Students pull this tyre over a rigid rim by hand, and it then has to drive and scrub sideways on smooth indoor floors as a small robot car turns on the spot. The axle is 32.5 mm above the floor. The rim is 26 mm wide, with a lip on each edge 51 mm across and 1.2 thick; beside each lip is a seat 48.6 mm across, from 9 to 11.7 mm either side of the middle, and between the seats the rim is narrower. The tyre turns in an opening 74.5 mm long. It carries 2.6 N and pushes with 2.4 N, without slipping on the rim. 80,000 are needed a year.

Grip and stretch call for rubber, and I take natural rubber, pressed round a loose core. The axle's height makes the tyre 65 mm across, and it matches the rim's 26 mm width.

The beads have a bore of 47.6 mm. Going over the 51 mm lips stretches them by 7%, which hands can manage, and on their seats 2% remains as grip. Outside the beads the bore steps up to 50 mm and closes round the lips.

The tyre is hollow between the beads, with 2 mm walls, which saves rubber. Behind each bead the inside slopes, so that the bead rides off the core when the tyre is stripped.

The crown has a radius of 48 mm and falls away toward the edges, so the tyre bears near its middle. The tread is 0.8 mm deep, in 25 pitches, with two rows of slanted blocks and two of shoulder blocks.

The model, in CadQuery:

```python
"""Tyre."""

import math
import cadquery as cq

DRAFT = 1
LEAD_IN = 0.3
WHEEL_W = 26
LIP_R = 25.5
LIP_T = 1.2
SEAT_R = 24.3
TYRE_D, CROWN_R, SHOULDER_R = 65, 48, 4
TYRE_WALL, BEAD_T, BEAD_Z, BEAD_STRETCH = 2, 1.8, 9.5, 0.5
TREAD_PITCHES, TREAD_DEPTH = 25, 0.8
CENTRE_GROOVE, SIDE_GROOVE = 2, 1.3
SEAM_W, SEAM_H = 0.5, 0.3
BLOCK_W, BLOCK_L, BLOCK_SLANT, ROW_STAGGER = 5.3, 5.7, 30, 2  # slant and stagger in degrees
SHOULDER_L, SHOULDER_END = 5.7, 11.8


def rise(length, degrees=DRAFT):
    return length * math.tan(math.radians(degrees))


def tyre_section(radius, width, shoulder, bore):
    """Half a section, from the bore out to a crown of that radius."""
    edge = radius - CROWN_R + math.sqrt(CROWN_R ** 2 - width ** 2 / 4)
    return (
        cq.Sketch()
        .arc((edge, -width / 2), (radius, 0), (edge, width / 2))
        .segment((bore, width / 2))
        .segment((bore, -width / 2))
        .close()
        .assemble()
        .vertices(">X")
        .fillet(shoulder)
        .reset()
    )


def tread_pitch():
    """The four blocks of one pitch, before they are trimmed to the crown: a slanted one and a shoulder block on each side."""
    inner, outer = CENTRE_GROOVE / 2, CENTRE_GROOVE / 2 + BLOCK_W
    lean = rise(BLOCK_W, BLOCK_SLANT) / 2
    height = TYRE_D / 2 - LIP_R + 1
    blocks = cq.Workplane()
    for side in (-1, 1):
        corners = [(lean - BLOCK_L / 2, side * inner), (lean + BLOCK_L / 2, side * inner), (BLOCK_L / 2 - lean, side * outer), (-BLOCK_L / 2 - lean, side * outer)]
        slanted = (
            cq.Workplane("YZ", origin=(LIP_R, 0, 0))
            .polyline(corners)
            .close()
            .extrude(height)
            .rotate((0, 0, 0), (0, 0, 1), side * ROW_STAGGER / 2)
        )
        shoulder = (
            cq.Workplane("YZ", origin=(LIP_R, 0, 0))
            .moveTo(0, side * (outer + SIDE_GROOVE + SHOULDER_END) / 2)
            .rect(SHOULDER_L, SHOULDER_END - outer - SIDE_GROOVE)
            .extrude(height)
            .rotate((0, 0, 0), (0, 0, 1), side * ROW_STAGGER / 2 + 90 / TREAD_PITCHES)
        )
        blocks = blocks.union(slanted).union(shoulder)
    return blocks


carcass_r = TYRE_D / 2 - TREAD_DEPTH

# the crown
crown = cq.Workplane("XZ").placeSketch(tyre_section(TYRE_D / 2, WHEEL_W, SHOULDER_R, SEAT_R)).revolve()
blocks = tread_pitch().intersect(crown)
tread = (
    cq.Workplane("XY")
    .polarArray(0, 0, 360, TREAD_PITCHES)
    .eachpoint(lambda loc: blocks.val().moved(loc))
)

# the carcass, whose beads are stretched on the rim's seats
carcass = (
    cq.Workplane("XZ")
    .placeSketch(tyre_section(carcass_r, WHEEL_W, SHOULDER_R, SEAT_R - BEAD_STRETCH))
    .revolve()
)
# seam along the centre groove
seam = cq.Workplane("XZ").moveTo(carcass_r, 0).rect(2 * SEAM_H, SEAM_W).revolve()

# hollow, open between the beads, with room for the rim's lips
hollow = (
    cq.Workplane("XZ")
    .placeSketch(tyre_section(carcass_r - TYRE_WALL, WHEEL_W - 2 * TYRE_WALL, SHOULDER_R - TYRE_WALL, SEAT_R + BEAD_T))
    .revolve()
)
wall_z, heel = WHEEL_W / 2 - TYRE_WALL, SEAT_R + BEAD_T
ramp = [(0, BEAD_Z), (heel - (wall_z - BEAD_Z), BEAD_Z), (heel, wall_z)]  # the beads ride off the mould's core on this slope
opening = cq.Workplane("XZ").polyline([(r, -z) for r, z in ramp] + ramp[::-1]).close().revolve()
side, lip = WHEEL_W / 2, LIP_R - BEAD_STRETCH
step = [(0, side - LIP_T - 0.1), (lip, side - LIP_T - 0.1), (lip, side - LEAD_IN), (LIP_R, side), (0, side)]
lips = cq.Workplane("XZ").polyline(step).close().revolve().mirror("XY", union=True)

result = carcass.union(seam).union(tread).cut(hollow.union(opening)).cut(lips)
```
